When a robot parks at its charging dock, two sprung electrodes press on its contacts. This part holds the contacts' insulating block. The block is 56 mm wide, 62 high and 6 thick, centred 115 mm above the floor, with its back 235 mm from the robot's axis. It has four holes for M4 on a pattern 42 wide by 44 high. The contacts sit 100 and 130 mm above the floor, and their screws and cable terminals stick out of the block's back.

The support is a flat steel bridge with its top 74.8 mm above the floor. It has two M4 nuts, 172 mm from the axis and 16 mm to each side. If the robot drives on against the dock at rated torque, 121 N can bear on the upper contact. The yearly number is 2,000.

The push comes 55 mm above the bridge, so this is a bending job. One L in 3.04 mm S235, cut by laser and bent once, does it.

The upright is as wide as the block, 56 mm. A window of 28 by 54 mm clears the terminals and lets a screwdriver reach them from behind. It leaves two 14 mm strips, which are weakest at the lower nuts' 5.4 mm holes. There the moment is 121 × 37 = 4,500 N mm on a section of 17.2 × 3.04² / 6 = 26.5 mm³. That gives 169 MPa, about 70 % of the steel's yield.

Four clinch nuts in the upright take the block's screws from the front, so nobody has to hold a nut behind it. The foot runs inward to the two nuts in the bridge and 10 mm past them, which gives the screws a toe to pull against.

CAD program (build123d, mm):

```python
"""Contact bracket."""

import math
from build123d import *

def mirrored(points):
    """Each point, and its twin at -x."""
    return [(side * p[0], *p[1:]) for side in SIDES for p in points]


def corners(w, h, x=0, y=0):
    return [(x + i * w / 2, y + j * h / 2) for i in SIDES for j in SIDES]


SIDES = (1, -1)
PLATE = 4.76
THICK = 3.04
CLEAR = {3: 3.4, 4: 4.5, 5: 5.5, 6: 6.6}
CLINCH = {3: (4.2, 6.3, 1.5), 4: (5.4, 7.9, 2), 6: (8.7, 11, 4)}  # shank, body, height
CASTOR_H = 70
BRIDGE_TOP = CASTOR_H + PLATE
BLOCK_W = 56
BLOCK_H = 62
BLOCK_Y = 235
BLOCK_Z = 115
BLOCK_SCREWS, CONTACT_FEET = corners(42, 44), mirrored([(16, 172)])


def front_plane(y):
    """Sketches on it read x, z; it faces -y, away from the dock."""
    return Plane.XZ.offset(-y)


def folded(points, t, axis, start, end):
    """Sheet bent along its middle line, from start to end of an axis. The points read y, z across "X"; x, z across "Y"; x, y across "Z"."""
    line = [Vector(p) for p in points]
    ways = [(b - a).normalized() for a, b in zip(line, line[1:])]
    lefts = [Vector(-way.Y, way.X) * (t / 2) for way in ways]
    shifts = [lefts[0], *[(a + b) / (1 + a.dot(b) / a.dot(a)) for a, b in zip(lefts, lefts[1:])], lefts[-1]]
    with BuildSketch() as section:
        with BuildLine():
            Polyline(*[p + s for p, s in zip(line, shifts)], *[p - s for p, s in zip(line, shifts)][::-1], close=True)
        make_face()
        for k in range(1, len(line) - 1):
            inward = shifts[k] * math.copysign(1, ways[k - 1].cross(ways[k]).Z)
            for corner, radius in ((line[k] + inward, t), (line[k] - inward, 2 * t)):
                fillet(section.vertices().sort_by_distance(corner)[0], radius)
    plane, way = {"X": (Plane.YZ.offset(start), (1, 0, 0)), "Y": (front_plane(start), (0, 1, 0)), "Z": (Plane.XY.offset(start), (0, 0, 1))}[axis]
    with BuildPart() as sheet:
        extrude(plane * section.sketch.face(), end - start, dir=way)
    return sheet.part


def pierced(axis, start, end, *groups):
    """Cutters from start to end of an axis. Each group is a diameter, or width, height and corner radius, with its centres."""
    plane, way = {"X": (Plane.YZ.offset(start), (1, 0, 0)), "Y": (front_plane(start), (0, 1, 0)), "Z": (Plane.XY.offset(start), (0, 0, 1))}[axis]
    with BuildPart() as cutters:
        with BuildSketch(plane):
            for size, centres in groups:
                with Locations(*[tuple(c)[:2] for c in centres]):
                    if isinstance(size, tuple):
                        RectangleRounded(*size)
                    else:
                        Circle(size / 2)
        extrude(amount=end - start, dir=way)
    return cutters.part


y, foot = BLOCK_Y - THICK / 2, BRIDGE_TOP + THICK / 2
with BuildPart() as bracket:
    add(folded([(CONTACT_FEET[0][1] - 10, foot), (y, foot), (y, BLOCK_Z + BLOCK_H / 2 + 2)], THICK, "X", -BLOCK_W / 2, BLOCK_W / 2))
    add(pierced("Z", BRIDGE_TOP, foot + THICK, (CLEAR[4], CONTACT_FEET)), mode=Mode.SUBTRACT)
    add(pierced("Y", y - THICK, BLOCK_Y, ((28, 54, 6), [(0, BLOCK_Z)]), (CLINCH[4][0], [(x, BLOCK_Z + z) for x, z in BLOCK_SCREWS])), mode=Mode.SUBTRACT)

result = bracket.part
```
